This is the soft outer foot of a leg prosthesis. It fills a size 41 left shoe and passes the floor's push to a stiff keel inside: 1,200 N at the heel, then at the ball, at every step.

Positions are in mm from the ankle's axis (y, backward) and the floor under the shoe (z).

- **Keel:** 46 wide, y -142 to 34, top at z 90, with three cross holes of 6, 6 and 10 mm that are free for use.
- **Toe pad:** solid, flexible polyurethane, fixed to the keel's nose by a hood 51 wide, y -144.5 to -112 and up to z 45.5; sole 62 wide and 4 thick, y -184 to -112, underside at z 23.5.
- **Ankle plate:** 44 × 66 with 11 mm corners, z 90 to 98, screwed on afterwards and removable.
- **Heel wedge:** a softer or firmer piece, up to 36 × 28, bonded in under the heel at y 33.

The shoe's inside is about 265 long and 93 wide. Nothing may work loose in daily walking. 1,000 a year.

The body has to yield, spring back and hold on to the keel, so it is polyurethane foam, moulded straight round keel and toe pad.

Outside it is foot-shaped, 262 long and 90 wide at the ball, and fills the shoe. It is cut flat at z 98, level with the ankle plate. Its widest line lies at z 32, where the mould parts, and the sides have 1.5° of draft.

Foam runs through the keel's three cross holes and locks the body on, besides its bond to the toe pad. Under that pad lie about 7 mm of foam. Ahead of the keel the pad is thin and bends away, so at push-off only its rear 30 mm press: 1,200 N over 62 × 30 mm is about 0.65 MPa. At the heel the keel's last 40 mm, 46 wide, press about as hard. A light cushion foam would pack down under that, so the foam must be a dense microcellular grade of about 0.5 g/cm³, as in shoe soles.

The recess over the keel leaves at least 0.3 mm round the ankle plate and opens upward, so the plate lifts out. The pocket under the heel is tapered for the mould, and its roof slopes by 20°, deeper toward the back where the heel strikes first.

The model, in build123d:

```python
"""Foot body."""

import functools
import math
from bisect import bisect
from itertools import accumulate
from build123d import *

FOOT_TOP = 98
FOOT_PARTING = 32
FOOT_ROWS = [  # forward of the ankle, medial, lateral, sole, top, fullness, widest line
    (-58, -29, 29, 26, 116, (3.6, 3), FOOT_PARTING), (-22, -31, 31, 26, 124, (3.6, 3), FOOT_PARTING), (14, -32, 33, 27, 122, (3.4, 3), FOOT_PARTING),
    (44, -33, 37, 26, 100, (2.8, 3), FOOT_PARTING), (74, -36, 41, 22, 76, (2.4, 3), FOOT_PARTING), (108, -42, 45, 17, 57, (2.3, 3), FOOT_PARTING),
    (134, -45, 45, 16, 49, (2.4, 3), FOOT_PARTING), (204, -44, 39, 17, 45, (2.6, 3), FOOT_PARTING),
]
FOOT_ENDS = dict(start=(24, "dome"), end=(42, "dome"))
FOOT_PLATE = (44, 66)
FOOT_PLATE_R = 11
FOOT_PLATE_T = 8
KEEL_HALF = 23
KEEL_TOP = FOOT_TOP - FOOT_PLATE_T
KEEL_BLOCK = 34
KEEL_INSTEP, KEEL_NOSE, KEEL_ROCKER = ((-58, 82), -22), ((-138, 32.5), 4), ((-112, 127), 100)  # (centre, radius)
KEEL_SIDE = [((KEEL_BLOCK, KEEL_TOP), 0), ((-KEEL_BLOCK, KEEL_TOP), 0), KEEL_INSTEP, KEEL_NOSE, KEEL_ROCKER, ((-45, 141), 103), ((KEEL_BLOCK - 10, 65), 10)]
KEEL_KEYS = [((-95, 38), 6), ((-72, 43), 6), ((0, 60), 10)]  # (centre, diameter) of the holes that the foam locks into
TOE_BACK, TOE_FRONT, TOE_WIDTH, TOE_ROUNDS = KEEL_ROCKER[0][0], -184, 62, (28, 5)  # the rounds of its front and rear corners
TOE_SOLE = 23.5
TOE_TOP = 45.5
TOE_T = 4
TOE_EDGE_R = 1.5
TOE_HOOD = 2.5
TOE_ROOT_R = 4
WEDGE_Y, WEDGE_SIZE, WEDGE_R, WEDGE_TOP, WEDGE_SLOPE = 33, (36, 28), 9, 44, 20
FORWARD = Plane((0, 0, 0), x_dir=(0, -1, 0), z_dir=(0, 0, 1))


def section(x, y0, y1, z0, z1, n, mid, slope, spans):
    """The outline across X at x: y0 to y1 wide at height mid, z0 to z1 high. n: 2 an ellipse, 6 nearly square; both halves lean in by slope."""
    y, half, edges = (y0 + y1) / 2, (y1 - y0) / 2, []
    for high, power in zip((z1 - mid, z0 - mid), n):
        lean = min(slope * abs(high), 0.6 * half)
        turns = [k * math.pi / 400 for k in range(401)]
        rise = [abs(math.sin(t)) ** (2 / power) if 0 < k < 400 else 0 for k, t in enumerate(turns)]
        fine = [Vector(x, y + (half - lean * r) * math.copysign(abs(math.cos(t)) ** (2 / power), math.cos(t)), mid + high * r) for t, r in zip(turns, rise)]
        run = [0, *accumulate((b - a).length for a, b in zip(fine, fine[1:]))]
        spots = [(bisect(run, s := run[-1] * k / spans) - 1, s) for k in range(1, spans)]
        points = [fine[0], *(fine[i] + (fine[i + 1] - fine[i]) * ((s - run[i]) / (run[i + 1] - run[i])) for i, s in spots), fine[-1]]
        ways = [Vector(0, -lean, way * high).normalized() * (run[-1] / spans) for way in (1, -1)]
        edges.append(Edge.make_spline(points, ways, parameters=list(range(spans + 1)), scale=False))
    return Wire(edges)


def rounded(s, depth, how):
    """Rows that close the end s over depth: a "dome", or "flat" with an edge of that radius."""
    x, y0, y1, z0, z1, n, mid = s
    y, out = (y0 + y1) / 2, []
    for f in (0.12, 0.2, 0.3, 0.4, 0.5, 0.6, 0.7, 0.8, 0.87, 0.93, 0.97, 0.99, 1):
        k, edge = (f, 0) if how == "dome" else (1, abs(depth) * (1 - f))
        out.append((x + depth * (1 - math.sqrt(1 - f * f)), y + (y0 - y) * k + edge, y + (y1 - y) * k - edge, mid + (z0 - mid) * k + edge, mid + (z1 - mid) * k - edge, n, mid))
    return out


def fair(rows):
    """The length of the curves that pass through the rows and never overshoot them, and a function that gives the row at any share of it."""
    flat = [(*r[:5], *(r[5] if isinstance(r[5], tuple) else (r[5], r[5])), r[6]) for r in rows]
    steps = [math.hypot(b[0] - a[0], max(abs(v - u) for u, v in zip(a[1:5], b[1:5]))) for a, b in zip(flat, flat[1:])]
    rates = [[(v - u) / h for u, v in zip(a, b)] for a, b, h in zip(flat, flat[1:], steps)]
    slopes = [rates[0], *([2 * p * q / (p + q) if p * q > 0 else 0 for p, q in zip(a, b)] for a, b in zip(rates, rates[1:])), rates[-1]]

    def row_at(share):
        s, k = share * sum(steps), 0
        while k < len(steps) - 1 and s > steps[k]:
            s, k = s - steps[k], k + 1
        t, h = s / steps[k], steps[k]
        r = [(1 + 2 * t) * (1 - t) ** 2 * a + t * (1 - t) ** 2 * h * p + t * t * (3 - 2 * t) * b + t * t * (t - 1) * h * q for a, b, p, q in zip(flat[k], flat[k + 1], slopes[k], slopes[k + 1])]
        return (*r[:5], (r[5], r[6]), r[7])

    return sum(steps), row_at


def even(rows, pitch):
    """Rows at even steps: a loft through uneven sections bulges."""
    length, row_at = fair(rows)
    count = min(max(round(length / pitch), 20), 40)
    return [row_at(i / (count - 1)) for i in range(count)]


def inset(rows, wall):
    """The rows of a surface that lies wall further in (further out, if negative)."""
    def slope(k, i):
        a, b = rows[max(k - 1, 0)], rows[min(k + 1, len(rows) - 1)]
        return (b[i] - a[i]) / (b[0] - a[0])

    return [(r[0], *(r[i] + wall * math.hypot(1, slope(k, i)) * (1 if i % 2 else -1) for i in range(1, 5)), *r[5:]) for k, r in enumerate(rows)]


def body(rows, at, wall=0.0, start=None, end=None, draft=0.0, pitch=10, spans=12):
    """A smooth solid through the rows. start, end: (depth, how) closes that end. With wall: the room inside, which runs past an open end."""
    rows = inset([(*r[:6], r[6] if len(r) > 6 else (r[3] + r[4]) / 2) for r in rows], wall)
    for way, how in ((1, start), (-1, end)):
        first, rest = (rows[0], rows[1:]) if way > 0 else (rows[-1], rows[-2::-1])
        first = (first[0] + way * (wall if how else -bool(wall)), *first[1:])
        rows = ((rounded(first, way * max(how[0] - wall, 1), how[1]) if how else [first]) + rest)[::way]
    return Solid.make_loft([at * section(*r, math.tan(math.radians(draft)), spans) for r in even(rows, pitch)])


def belt(*circles):
    """The face inside a belt laid anticlockwise round (centre, radius); a negative radius is a hollow, 0 a corner."""
    runs = []
    for (a, ra), (b, rb) in zip(circles, circles[1:] + circles[:1]):
        a, b = Vector(a), Vector(b)
        along = (b - a).normalized().rotate(Axis.Z, math.degrees(math.asin((ra - rb) / (b - a).length)))
        out = Vector(along.Y, -along.X)
        runs.append((a + out * ra, b + out * rb, along))
    edges = []
    for (p, q, along), (following, _, _) in zip(runs, runs[1:] + runs[:1]):
        edges.append(Edge.make_line(p, q))
        if (following - q).length > 1e-6:
            edges.append(Edge.make_tangent_arc(q, along, following))
    return Face(Wire(edges))


def across(outline, x0, x1):
    """A side outline drawn out from x0 to x1."""
    return Solid.extrude(Plane.YZ.offset(x0) * outline.face(), (x1 - x0, 0, 0))


def slab(x, y, z):
    """A block between the (low, high) of x, y and z."""
    return Solid.make_box(x[1] - x[0], y[1] - y[0], z[1] - z[0], Plane((x[0], y[0], z[0])))


def turned(outline):
    """A solid of revolution about z. A third number makes the way to that point an arc of this radius (negative: anticlockwise)."""
    with BuildPart() as piece:
        with BuildSketch(Plane.XZ):
            with BuildLine():
                for a, b in zip(outline, outline[1:] + outline[:1]):
                    RadiusArc(a[:2], b[:2], b[2]) if len(b) > 2 else Line(a[:2], b[:2])
            make_face()
        revolve(axis=Axis.Z)
    return piece.part


def entry(at, outward):
    """Where a hole starts or a fastener sits; its z points out of the work."""
    return Location(Plane(at, z_dir=outward))


def on_side(point, x):
    """The same for a point of a side outline, on the face at x."""
    return entry((x, *point), (math.copysign(1, x), 0, 0))


def hole(*steps, point=False):
    """The room of a stepped hole along -z: (diameter, depth) pairs, from above the face down; point: it ends in a drill's point."""
    last_d, last_depth = steps[-1]
    return turned([(0, -steps[0][1]), *((d / 2, -depth) for d, depth in steps), (0, -last_depth - point * 0.3 * last_d)])


def cut(tool, *places):
    """Takes the tool out of the piece being built, at each place."""
    with Locations(*places or [Location()]):
        add(tool, mode=Mode.SUBTRACT)


def keel_blank():
    keys = [on_side(at, KEEL_HALF) * hole((d, 0), (d, 2 * KEEL_HALF)) for at, d in KEEL_KEYS]
    return across(belt(*KEEL_SIDE), -KEEL_HALF, KEEL_HALF).cut(*keys)


TOE_MIDDLE = TOE_SOLE + TOE_T / 2


def toe_blank():
    """A flat sole from the keel's rocker out into the toes, and a hood round the keel's nose."""
    instep, ((y, z), r) = ((at, radius + TOE_HOOD) for at, radius in (KEEL_INSTEP, KEEL_NOSE))
    root = (y - r - TOE_ROOT_R - 0.2, TOE_SOLE + TOE_T + TOE_ROOT_R - 0.2)
    side = belt(((root[0] - 20, TOE_SOLE), 0), ((0, TOE_SOLE - 10), 0), ((0, KEEL_TOP), 0), instep, ((y, z), r), (root, -TOE_ROOT_R))
    with BuildPart() as hood:
        add(across(side, -KEEL_HALF - TOE_HOOD, KEEL_HALF + TOE_HOOD))
        fillet(hood.edges().filter_by(Plane.YZ).filter_by(lambda edge: edge.center().Z > TOE_SOLE and edge.center().Y < -1), TOE_EDGE_R)
        add(slab((-30, 30), (TOE_FRONT, TOE_BACK), (TOE_MIDDLE, TOE_TOP)), mode=Mode.INTERSECT)
    with BuildPart() as blank:
        with BuildSketch(Plane.XY.offset(TOE_SOLE)) as plan:
            with Locations((0, (TOE_FRONT + TOE_BACK) / 2)):
                Rectangle(TOE_WIDTH, TOE_BACK - TOE_FRONT)
            for end, radius in zip((0, -1), TOE_ROUNDS):
                fillet(plan.vertices().group_by(Axis.Y)[end], radius)
        extrude(amount=TOE_T)
        fillet(blank.edges().filter_by(Plane.XY), TOE_EDGE_R)
        add(hood.part)
    return blank.part


@functools.cache
def foot_skin(grow=0.0):
    """The foot's outside, cut flat at the ankle."""
    return body(FOOT_ROWS, FORWARD, -grow, draft=1.5, **FOOT_ENDS) & slab((-80, 80), (-250, 100), (0, FOOT_TOP + grow))


def wedge_room():
    """The pocket under the heel, with draft; it deepens toward the back."""
    with BuildPart() as room:
        for z, shrink in ((15, 0), (60, 5)):
            with BuildSketch(Plane((0, WEDGE_Y, z))):
                RectangleRounded(WEDGE_SIZE[0] - shrink, WEDGE_SIZE[1] - shrink, WEDGE_R - shrink / 2)
        loft()
        split(bisect_by=Plane((0, WEDGE_Y, WEDGE_TOP)).rotated((WEDGE_SLOPE, 0, 0)), keep=Keep.BOTTOM)
    return room.part


def plate_room():
    """The recess over the keel, with draft."""
    with BuildPart() as room:
        for z, gap in ((KEEL_TOP, 0.3), (FOOT_TOP + 2, 0.6)):
            with BuildSketch(Plane.XY.offset(z)):
                RectangleRounded(*(size + 2 * gap for size in FOOT_PLATE), FOOT_PLATE_R + gap)
        loft()
    return room.part


with BuildPart() as foot:
    add(foot_skin())
    cut(keel_blank())
    cut(toe_blank())
    cut(wedge_room())
    cut(plate_room())

result = foot.part
```
